Between the last drive of a robot arm and its gripper, a cover turns with the tool, 135° each way. Its datum is the lower edge of the tool flange's 42 mm neck. The neck has two M3 threads at 5 mm height on opposite sides, and at right angles to them two elbow fittings at the same height, 8 mm across, each with a 4 mm hose that leaves downward, 30.5 mm from the axis; a tool ring begins at 10 mm. Below the datum lie the drive's nose, 51 mm across, down to 29.5 mm, then its body of 62.6 mm, round which both hoses wind out to a radius of 36.1 mm. A fixed cover of 83 mm diameter ends at 72.5 mm. The gripper's silicone cuff, with a bore of 76.5 mm, has to grip this part between 29.5 and 56.5 mm below the datum. Ten a year are needed.

The cuff needs a cylinder to hold on to, so the cone is straight, 79 mm across, over the 27 mm of the cuff's grip. Its wall of 2.7 mm there leaves a 36.8 mm radius inside, just outside the hoses. Below, it runs on at the same width, with a wall of 1.5 mm, and stops 1 mm short of the fixed cover.

The 79 mm stretch the cuff by 2.5 mm, or 3%. A cylinder of 76.6 mm, with a wall of 1.5 mm, would also clear the hoses, but the cuff might not grip it: it would be only 0.1 mm wider than the cuff's bore, which is less than sintering holds.

Above the cuff's grip it narrows in two steps to a 48 mm collar that fits the tool neck with 0.1 mm of play all round. Two M3 screws hold it there, in shallow seats. It ends 1.5 mm under the tool ring, so the ring can turn freely.

Each hose has to get from the inside to its elbow, so there is a slot of 20 by 7 mm on either side, and the collar is cut away round the fittings. Sintered PA12 makes this thin, undercut shape in one piece and without a mould, which suits ten a year.

The part in FreeCAD (millimetres):

```python
"""Wrist cone, with the tool end up. The brief's datum, the lower edge of the tool neck, lies at z = 128.5."""

import FreeCAD as App
import Part
from FreeCAD import Vector

CONE = [(39.5, 57), (39.5, 99), (33, 117), (28, 118), (28, 128.5), (24, 131), (24, 137)]  # the cylinder stretches the cuff's 76.5 mm bore by 2.5 mm
TOOL_NECK_Z = 128.5
TOOL_NECK_D = 42
TOOL_PORT_Z = 133.5
SIDES = (1, -1)


def block(x, y, z):
    """A box between three pairs of coordinates."""
    return Part.makeBox(abs(x[1] - x[0]), abs(y[1] - y[0]), abs(z[1] - z[0]), Vector(min(x), min(y), min(z)))


def turned(profile):
    """Revolves a closed list of (radius, z)."""
    points = [Vector(r, 0, z) for r, z in profile]
    section = Part.Face(Part.makePolygon(points + points[:1]))
    return section.revolve(Vector(0, 0, 0), Vector(0, 0, 1), 360)


def slot(x, z, length, width, depth):
    """An upright slot, centred on y = 0, that runs along x from the given x."""
    r = width / 2
    low, high = z - length / 2 + r, z + length / 2 - r
    edges = [
        Part.LineSegment(Vector(x, r, low), Vector(x, r, high)).toShape(),
        Part.Arc(Vector(x, r, high), Vector(x, 0, high + r), Vector(x, -r, high)).toShape(),
        Part.LineSegment(Vector(x, -r, high), Vector(x, -r, low)).toShape(),
        Part.Arc(Vector(x, -r, low), Vector(x, 0, low - r), Vector(x, r, low)).toShape(),
    ]
    return Part.Face(Part.Wire(edges)).extrude(Vector(depth, 0, 0))


bore = TOOL_NECK_D / 2 + 0.1
inside = [(bore, CONE[-1][1]), (bore, TOOL_NECK_Z), (26.5, TOOL_NECK_Z - 0.2), (26.5, 116.5), (31.7, 115.8), (36.8, 98.8), (36.8, 71.5),
          (38, 67.5), (38, CONE[0][1])]
cone = turned(CONE + inside)
for s in SIDES:
    cone = cone.cut(block((s * 15, s * 30), (-5, 5), (TOOL_NECK_Z - 1, CONE[-1][1])))  # room for the fittings
    cone = cone.cut(slot(s * 24, 112, 20, 7, s * 16))  # a jaw's hose comes out
for d, depth in ((6.2, 6.5), (3.4, 10)):
    for s in SIDES:
        cone = cone.cut(Part.makeCylinder(d / 2, depth, Vector(0, s * 30, TOOL_PORT_Z), Vector(0, -s, 0)))

result = cone.removeSplitter()
Part.show(result)
```
